- Seals the foot of a small pilot valve to the floor of its cavity, inside a pump.
- Datum: centre of the floor. The recess for foot and gasket is 55.6 x 43.6 mm (x by z), and the joint closes to 2.4 mm.
- Floor holes: signals, 5 mm, at (0, ±15.5); exhaust, 3.2 mm, at (0, 0).
- The foot's exhaust hole is 2.5 mm, at the centre. Its signal channels are 2.7 mm wide and open downwards. One runs from (6, 0) to (6, 15.5) to (0, 15.5), the other from (-6, 0) to (-6, -15.5) to (0, -15.5).
- Clamping comes from two posts under a lid, so the force should stay low.
- Outside it: air at 7 bar. The exhaust must never close up, or the pump stops.
- 5,000 a year.

Squeezed rubber moves sideways, and a small round exhaust hole could close. I cut a slot 4 mm wide and 18 mm long instead. It has room for the rubber and still leaves a way through. Towards the signal channels 2.6 mm of rubber remains, and 4 mm towards the signal holes.

To keep the clamping force low, the sheet covers only what must be sealed: a strip 22.4 mm wide and 43 mm long, about 40% of the recess's area. Alone, such a strip could slide sideways, so four thin arms reach out to 55 mm and find the recess's walls.

The material is nitrile, 3 mm thick and squeezed by 20%. The extra thickness takes up tolerance in the tall stack between floor and lid. The shape is symmetrical both ways, so it can't be fitted wrongly, and a steel-rule die cuts it in one stroke.

CAD program (FreeCAD, mm):

```python
"""Pilot gasket. Y here is the brief's z; the origin is at the middle of the sheet's thickness, not on the floor."""

import FreeCAD as App
import Part
from FreeCAD import Vector

SIGNAL_D = 5
SIGNALS = [(0, s * 15.5) for s in (1, -1)]
PILOT_W = 55
PILOT_H = 43
PILOT_GASKET_T = 3
PILOT_GASKET_R = 1.3
QUARTERS = [(1, 1, 1), (-1, 1, -1), (-1, -1, 1), (1, -1, -1)]
PILOT_GASKET_QUARTER = [(11.2, 11), (PILOT_W / 2, 11), (PILOT_W / 2, 15.5), (11.2, 15.5), (11.2, PILOT_H / 2)]  # four arms find its place
PILOT_GASKET_OUTLINE = [(i * x, j * z) for i, j, way in QUARTERS for x, z in PILOT_GASKET_QUARTER[::way]]
VENT_SLOT_W, VENT_SLOT_L = 4, 14  # the pilot's exhaust; it takes the squeezed rubber and stays open

bottom = -PILOT_GASKET_T / 2
thickness = Vector(0, 0, PILOT_GASKET_T)

points = [Vector(x, y, bottom) for x, y in PILOT_GASKET_OUTLINE]
sheet = Part.Face(Part.makePolygon(points + points[:1])).extrude(thickness)
corners = [e for e in sheet.Edges if abs(e.tangentAt(e.FirstParameter).z) > 0.99]
sheet = sheet.makeFillet(PILOT_GASKET_R, corners)

holes = [Part.makeCylinder(SIGNAL_D / 2, PILOT_GASKET_T, Vector(x, y, bottom)) for x, y in SIGNALS]

r = VENT_SLOT_W / 2
h = VENT_SLOT_L / 2
a = Vector(r, h, bottom)
b = Vector(-r, h, bottom)
c = Vector(-r, -h, bottom)
d = Vector(r, -h, bottom)
slot = Part.Wire([
    Part.Arc(a, Vector(0, h + r, bottom), b).toShape(),
    Part.LineSegment(b, c).toShape(),
    Part.Arc(c, Vector(0, -h - r, bottom), d).toShape(),
    Part.LineSegment(d, a).toShape(),
])
vent = Part.Face(slot).extrude(thickness)

result = sheet.cut(holes + [vent])
Part.show(result)
```
